Fingers must stay out of an 80 mm fan that blows outward, and the air must still get out. Design the guard for the fan module's outlet.

Take x from the module's middle, y inward from its face, z from its underside. The opening runs from z = 1 to 82 between housing walls whose inner faces are at x = ±41. A fan bracket lies inside each wall, with inner faces at x = ±40 from y = 13.5. The bracket's web crosses at y = 25. Rivets, 2.4 mm, pass through wall and bracket at y = 17.5, z = 21.5 and 61.5. In front, a handle's ends reach in to y = 9.7, and a 2 mm gasket lies on the guard's border, from 38.8 mm outward on each side and up to z = 3.2 along the bottom.

Airflow is 27 l/s. Small openings also help to contain radio emissions. 32,000 a year.

I choose thin sheet with many small round holes: 0.5 mm galvanised steel, 3.6 mm holes at 4.15 mm pitch in staggered rows. No finger passes, and the field is 68% open. The 368 holes give 37 cm², so 27 l/s leaves at about 7 m/s.

The web between holes is 0.55 mm, hardly more than the sheet's thickness. The progressive die therefore pierces neighbouring holes at different stations, so that the webs don't tear.

The face is 80 mm wide and stands at y = 12, which leaves room for the gasket behind the handle's ends. Its border stays unpierced where the gasket sticks. At the sides, though, the bends, 1 mm in outside radius, leave the face flat only to 39 mm, so a gasket that starts at 38.8 mm has just 0.2 mm of flat to stick to. I therefore ask the gasket's designer to widen its sides inward by 1.3 mm, to start at 37.5 mm. That gives 1.5 mm of flat, and the guard suits it: the holes end at 37.1 mm. Two flanges, 10 mm deep, fit inside the brackets and end 3 mm before the fan bracket's web. They take the rivets already there, two on each side, and stiffen the thin face.

The part in FreeCAD (millimetres):

```python
"""Grille."""

from math import radians, sin

import FreeCAD as App
import Part
from FreeCAD import Vector

TM = 1.0  # sheet of cages and modules
FAN_W = 84
FAN_H = 94
HEADER_H = 12
FAN_AXIS = 41.5
GRILLE_T = 0.5
GRILLE_Y = 12
GRILLE_PITCH = 4.15
GRILLE_HOLE = 3.6
SMALL = 2.4

GRILLE_RIVETS = [(GRILLE_Y + 5.5, FAN_AXIS + z) for z in (-20, 20)]


def rivet_holes(places, d, play=0.2):
    return [Part.makeCylinder((d + play) / 2, FAN_W, Vector(-FAN_W / 2, y, z), Vector(1, 0, 0)) for y, z in places]


def honeycomb(x, z, pitch, columns, rows):
    """Staggered rows; every second one is a hole shorter."""
    return [(x + (i + j % 2 / 2) * pitch, z + j * pitch * sin(radians(60))) for j in range(rows) for i in range(columns - j % 2)]


def vents(y, points, size, t=TM):
    """Round holes through a face at y."""
    return [Part.makeCylinder(size / 2, 4 * t, Vector(x, y - 2 * t, z), Vector(0, 1, 0)) for x, z in points]


def rounded_box(width, depth, height, y, z, radius):
    """Box centred on x, with its two upright edges at y rounded."""
    box = Part.makeBox(width, depth, height, Vector(-width / 2, y, z))
    edges = []
    for edge in box.Edges:
        a, b = [v.Point for v in edge.Vertexes]
        if abs(a.z - b.z) > 1e-6 and abs(a.y - y) < 1e-6:
            edges.append(edge)
    return box.makeFillet(radius, edges)


w, top = FAN_W / 2 - 2 * TM, FAN_H - HEADER_H
height = top - 2 * TM

inside = rounded_box(2 * (w - GRILLE_T), 10 - GRILLE_T, height, GRILLE_Y + GRILLE_T, 2 * TM, GRILLE_T)
grille = rounded_box(2 * w, 10, height, GRILLE_Y, 2 * TM, 2 * GRILLE_T)
grille = grille.cut(inside)
grille = grille.cut(rivet_holes(GRILLE_RIVETS, SMALL))
grille = grille.cut(vents(GRILLE_Y, honeycomb(-8.5 * GRILLE_PITCH, 6.2, GRILLE_PITCH, 18, 21), GRILLE_HOLE, t=GRILLE_T))

result = grille
Part.show(result)
```
